- Lower of two hub plates of a folding six-rotor drone. Datum: hub centre, x across the drone, y rearward, mm.
- Folding arms turn on 3.98 mm steel shoulders at (±16.5, ±28.6). Fixed arms have M3 screws at (±33, 0).
- Arm supports on top have M2.5 screws in pairs: (±36.0, ±80.3) with (±29.0, ±84.3); (±79.1, ±30.5) with (±80.5, ±22.6); (±72, 9) with (±72, 17). Midway in each pair is a 5 x 2.1 mm peg, 1.5 high, its length square to the pair's line.
- A 2 mm hex key must pass at (±72, -12.4).
- Legs below: M2.5 at (±44, ±14) and (±64, ±14). Battery posts below: M2.5 at (±32.5, ±65.5).
- Motor and battery wires pass through the middle.
- Loads: 5.1 N m from each leg on landing; up to 112 N at an arm support.
- Light and cheap; 2,000 a year. Carbon can't be cut in-house.

This plate is mostly a hole pattern that has to stay flat under the legs. Taken over screw rows 20 mm apart, each leg's 5.1 N m is a couple of about 255 N. I use 2 mm FR4, which we can drill and rout ourselves.

Twelve sides at 184 mm across flats follow the ring of supports and leave 4.5 mm from the outermost screw centres to the edge. The pivot holes are reamed to 4 mm, so the shoulders turn with about 0.02 mm of play. Peg slots are 5.2 x 2.3 mm, which leaves 0.2 mm for routing error. The leg holes are 4.2 mm, for press nuts on the upper face that pull against the sheet.

A 48 x 50 mm opening passes the wires. Six windows take off about 5 g, with 1.1 mm corners for the cutter. There are also shallow scallops front and rear, and four 2.7 mm holes on the centreline.

CAD program (build123d, mm):

```python
"""Bottom plate."""

import math
from build123d import *

HUB_T = 2
SCREW_HOLE = 2.7
PINCH_AT = 12.4
CUTTER_R = 1.1  # least inside corner of the routed plates
PIVOT_R = 33
FOLD = 50
ARM_ANGLES = {"right": 0, "rear right": 60, "rear left": 120, "left": 180, "front left": 240, "front right": 300}
FOLD_WAY = {"rear right": -1, "rear left": 1, "front left": -1, "front right": 1}
FIXED_ARMS = ("right", "left")
TAIL_SIDE = {"right": 1, "left": -1, **{arm: -way for arm, way in FOLD_WAY.items()}}  # where an arm's clip or holder is screwed
OPEN_CLIP_AT, PARK_CLIP_AT, HOLDER_AT = 54.5, 62, 39  # from the pivot
GAP = 21
HUB_AF, HUB_SIDES, HUB_CORNER_R = 184, 12, 4
SCALLOP_W, SCALLOP_DEPTH, SCALLOP_BLEND = 39, 7, 8
HUB_OPENING = [(24, 12), (9, 25)]  # wire opening
SIDE_WINDOW = [(31.5, 22.5), (53.5, 33), (51.5, 45), (38.5, 45)]
END_WINDOW = [(0, 32.5), (13, 44), (-13, 44)]
MAST_HOLES_Y = (57, 78)
PIVOT_HOLE = 4  # reamed H7
SIDE_HOLE, KEY_HOLE = 3.2, 3.2  # for a side arm's M3 screw, and for the key that tightens its holder
CLIP_SCREWS = (9, 17)
PEG_AT = sum(CLIP_SCREWS) / 2
PEG_L = 5
PEG_W = 2.1
PEG_PLAY = 0.2
BATTERY_POSTS = (65, 131)
PRESS_NUT_HOLE = 4.2
LEG_X, LEG_ANGLE, LEG_L = 54, 21, 220
LEG_SCREWS = (20, 28)
LEG_SEAT = 6
TEE_SEAT = 11
SLEEVE_D = 21
LEG_REACH = LEG_SEAT + LEG_L + TEE_SEAT
BOTTOM_Z = SLEEVE_D / 2 + LEG_REACH * math.cos(math.radians(LEG_ANGLE))
ARM_Z = BOTTOM_Z + HUB_T + GAP / 2
QUADRANTS = ((1, 1), (-1, 1), (-1, -1), (1, -1))


def corners(pitch):
    """The four points of a rectangular hole pattern."""
    return [(i * pitch[0] / 2, j * pitch[1] / 2) for i, j in QUADRANTS]


def mirrored(points):
    """Each point in all four quadrants, once."""
    return sorted({(i * x, j * y) for x, y in points for i, j in QUADRANTS})


def both_sides(half):
    """A closed outline from its half on one side of the x axis."""
    return [*half, *[(x, -y) for x, y in reversed(half) if y]]


def all_round(quarter):
    """A closed outline from its first quadrant."""
    return both_sides([*quarter, *[(-x, y) for x, y in reversed(quarter)]])


def outline(points, radius=0):
    """A face through the points, anticlockwise, with rounded corners."""
    turning = sum(a[0] * b[1] - b[0] * a[1] for a, b in zip(points, [*points[1:], points[0]]))
    with BuildSketch(mode=Mode.PRIVATE) as shape:
        Polygon(*(points if turning > 0 else points[::-1]), align=None)
        if radius:
            fillet(shape.vertices(), radius)
    return shape.sketch


def windows(points):
    """One routed window in each quadrant."""
    return [outline([(i * x, j * y) for x, y in points], CUTTER_R) for i, j in QUADRANTS]


def pivot_place(arm):
    """On the arm's pivot in the arm plane, x along the open arm."""
    return Rot(0, 0, ARM_ANGLES[arm]) * Pos(PIVOT_R, 0, ARM_Z)


def clip_places():
    """Four clips hold the folding arms open, four more hold them parked."""
    held = [pivot_place(arm) * Pos(OPEN_CLIP_AT, 0) * Rot(0, 0, 90 * TAIL_SIDE[arm]) for arm in FOLD_WAY]
    parked = [pivot_place(arm) * Rot(0, 0, way * FOLD) * Pos(PARK_CLIP_AT, 0) * Rot(0, 0, 90 * way) for arm, way in FOLD_WAY.items()]
    return held + parked


def holder_places():
    return [pivot_place(arm) * Pos(HOLDER_AT, 0) * Rot(0, 0, 90 * TAIL_SIDE[arm]) for arm in FIXED_ARMS]


def plan(places):
    return [(place.position.X, place.position.Y) for place in places]


CLIP_HOLES = plan(clip * Pos(x, 0) for clip in clip_places() + holder_places() for x in CLIP_SCREWS)
PIVOT_HOLES = plan(pivot_place(arm) for arm in FOLD_WAY)
SIDE_HOLES = plan(pivot_place(arm) for arm in FIXED_ARMS)
LEG_HOLES = [(side * (LEG_X + x), side * y) for side in (1, -1) for x, y in corners(LEG_SCREWS)]


def hub_sketch():
    """What the two centre plates share."""
    scallop_r = (SCALLOP_W**2 / 4 + SCALLOP_DEPTH**2) / (2 * SCALLOP_DEPTH)
    scallop_y = HUB_AF / 2 - SCALLOP_DEPTH + scallop_r
    with BuildSketch(mode=Mode.PRIVATE) as hub:
        RegularPolygon(HUB_AF / 2, HUB_SIDES, major_radius=False, rotation=180 / HUB_SIDES)
        with Locations((0, scallop_y), (0, -scallop_y)):
            Circle(scallop_r, mode=Mode.SUBTRACT)
        rim = [v for v in hub.vertices() if abs(v.X) > SCALLOP_W / 2 + 1]
        fillet(rim, HUB_CORNER_R)
        fillet([v for v in hub.vertices() if abs(abs(v.X) - SCALLOP_W / 2) < 0.01], SCALLOP_BLEND)
        add(outline(all_round(HUB_OPENING), HUB_CORNER_R), mode=Mode.SUBTRACT)
        add([outline([(x, end * y) for x, y in END_WINDOW], CUTTER_R) for end in (1, -1)], mode=Mode.SUBTRACT)
        add(windows(SIDE_WINDOW), mode=Mode.SUBTRACT)
        with Locations(*CLIP_HOLES, *mirrored((0, y) for y in MAST_HOLES_Y)):
            Circle(SCREW_HOLE / 2, mode=Mode.SUBTRACT)
        with Locations(*PIVOT_HOLES):
            Circle(PIVOT_HOLE / 2, mode=Mode.SUBTRACT)
        with Locations(*SIDE_HOLES):
            Circle(SIDE_HOLE / 2, mode=Mode.SUBTRACT)
    return hub.sketch


with BuildPart() as plate:
    with BuildSketch():
        add(hub_sketch())
        with Locations(*[Pos(0, 0, -ARM_Z) * grip * Pos(PEG_AT, 0) for grip in clip_places() + holder_places()]):
            SlotOverall(PEG_L + PEG_PLAY, PEG_W + PEG_PLAY, rotation=90, mode=Mode.SUBTRACT)
    extrude(amount=HUB_T)
    with Locations(*plan(holder * Pos(-PINCH_AT, 0) for holder in holder_places())):
        Hole(KEY_HOLE / 2)
    with Locations(*corners(BATTERY_POSTS)):
        Hole(SCREW_HOLE / 2)
    with Locations(*LEG_HOLES):
        Hole(PRESS_NUT_HOLE / 2)

result = plate.part
```
